- A turning nut that locks an IV line's male cone into a catheter without twisting the line. Unscrewing it must also free the wedged cone.
- Datum: the cone's tip; distances run back from it.
- The luer it turns on: ridge Ø6.2 with its back face at 8.4; journal Ø4.8 to 9.4; neck tapering to Ø4.0 at 13.0; there a shoulder back up to Ø4.8. The collar goes on from behind, over Ø4.8.
- Catheter: lugs 7.8 across; two-start thread, pitch 2.5, crest 7.0, root 8.0. The tip stands 2.1 mm or more ahead of the collar.
- Pull 35 N; gloved fingers turn it with up to 150 N mm.
- Moulds form a pitch of 0.3 × diameter at most.
- 1,000,000 a year.

Pull and push take separate paths. A closed flange, 1 mm thick, bears on the ridge and carries the 35 N. Behind it six fingers, 3.4 mm long and 1 mm thick, spring over the barrel and drop into the neck. On unscrewing, their tips butt on the shoulder and jack the cone out.

Each finger opens by 0.3 mm, a strain of about 1.5 × 1 × 0.3 / 3.4² = 3.9%. Polycarbonate takes that once; ABS would not. The slits have rounded root corners and stop at the flange, which stays whole.

The front face lies 2.6 mm behind the tip, 2.5 with the play taken up. The thread's root opens from 8.0 to 8.35, since pitch 2.5 needs at least Ø8.33.

The part is injection moulded on an unscrewing core. Eight ribs, 11.6 mm across, hold it against that core and later give the fingers their grip.

The model, in CadQuery:

```python
"""Collar. A nut with a closed flange, and behind this a cone of spring fingers inside the skirt.

Z runs back from the collar's front face, which lies COLLAR_Z behind the cone's tip; RIDGE_Z counts from the tip.
"""

from math import radians, tan
import cadquery as cq

DRAFT = 1
SLOPE = tan(radians(DRAFT))
EDGE_R = 0.3
THREAD_D = 8
THREAD_MOUTH_D = 8.35  # the root only clears the lugs; it is drafted out to the least core that forms this pitch
SOCKET_OUT_D = 4.6
BARREL_D = SOCKET_OUT_D + 0.2
RIDGE_Z = (7.6, 8.4)
COLLAR_Z, COLLAR_L, COLLAR_D, COLLAR_ROUND = 2.6, 9.6, (10.5, 10.9), 0.5
COLLAR_PLAY, FLANGE_T, SKIRT_BORE = 0.1, 1, 8.6
FINGERS, FINGER_L, FINGER_T, SLIT_W = 6, 3.4, 1, 1  # they spring over the barrel, and drop into the neck
CATCH = 0.3  # their tips butt on the barrel's shoulder, which jacks the cone out on unscrewing
FLANGE_Z = RIDGE_Z[1] + COLLAR_PLAY - COLLAR_Z
FINGER_Z = (FLANGE_Z + FLANGE_T, FLANGE_Z + FLANGE_T + FINGER_L)
FINGER_R = (BARREL_D / 2 + COLLAR_PLAY, BARREL_D / 2 - CATCH)
GRIPS, GRIP_W, GRIP_Z, GRIP_R = 8, 2.3, (1.3, 8), (5.6, 5.8)


def make_grip_ribs(profile, count, width, wide_end):
    """Ribs round Z with that half section, drafted from their wide end."""
    ring = cq.Workplane("XZ").polyline(profile).close().revolve(360, (0, 0, 0), (0, 1, 0))
    wedges = (
        wide_end.polarArray(profile[0][0] + 0.5, 0, 360, count)
        .rect(2, width)
        .extrude(max(z for _, z in profile) + 1, taper=DRAFT)
    )
    return ring.intersect(wedges)


front, back = (d / 2 for d in COLLAR_D)
heel, root = (back - (COLLAR_L - GRIP_Z[1]) * SLOPE, COLLAR_L), (THREAD_D / 2, FLANGE_Z)
skirt = [(SKIRT_BORE / 2 + (COLLAR_L - FINGER_Z[0]) * SLOPE, COLLAR_L), (SKIRT_BORE / 2, FINGER_Z[0])]
inside = list(zip(FINGER_R, FINGER_Z))
outside = [(r + FINGER_T, z) for r, z in inside]
bore = (FINGER_R[0] + FLANGE_T * SLOPE, FLANGE_Z)
mouth = (THREAD_MOUTH_D / 2, 0)

near = cq.selectors.NearestToPointSelector
nut = (
    cq.Sketch()
    .polygon([mouth, (front, 0), (back, GRIP_Z[1]), heel, *skirt, *outside, *inside[::-1], bore, root, mouth])
    .vertices(near(heel))
    .fillet(COLLAR_ROUND)
    .reset()
    .vertices(near(root) + near(skirt[1]) + near(outside[0]))
    .fillet(EDGE_R)
    .reset()
)
collar = cq.Workplane("XZ").placeSketch(nut).revolve(360, (0, 0, 0), (0, 1, 0))

rib = [(front - 0.4, GRIP_Z[0] - 0.8), *zip(GRIP_R, GRIP_Z), (front - 0.4, GRIP_Z[1])]
collar = collar.union(make_grip_ribs(rib, GRIPS, GRIP_W, cq.Workplane("YX", origin=(0, 0, GRIP_Z[1]))))

slit_h = 2 * FINGER_L
slit_floor_w = SLIT_W - 2 * slit_h * SLOPE  # SLIT_W is the width at the cutter's top, FINGER_L beyond the fingers' tips; at the tips the slit is 0.88 wide
gap = cq.Sketch().trapezoid(slit_floor_w, slit_h, 90 + DRAFT).vertices("<Y").fillet(EDGE_R).reset()
slit = (
    cq.Workplane("YZ", origin=(0, 0, FINGER_Z[0] + slit_h / 2))
    .placeSketch(gap)
    .extrude(FINGER_R[0] + FINGER_T + EDGE_R)
)
for i in range(FINGERS):
    collar = collar.cut(slit.rotate((0, 0, 0), (0, 0, 1), i * 360 / FINGERS))

result = collar
```
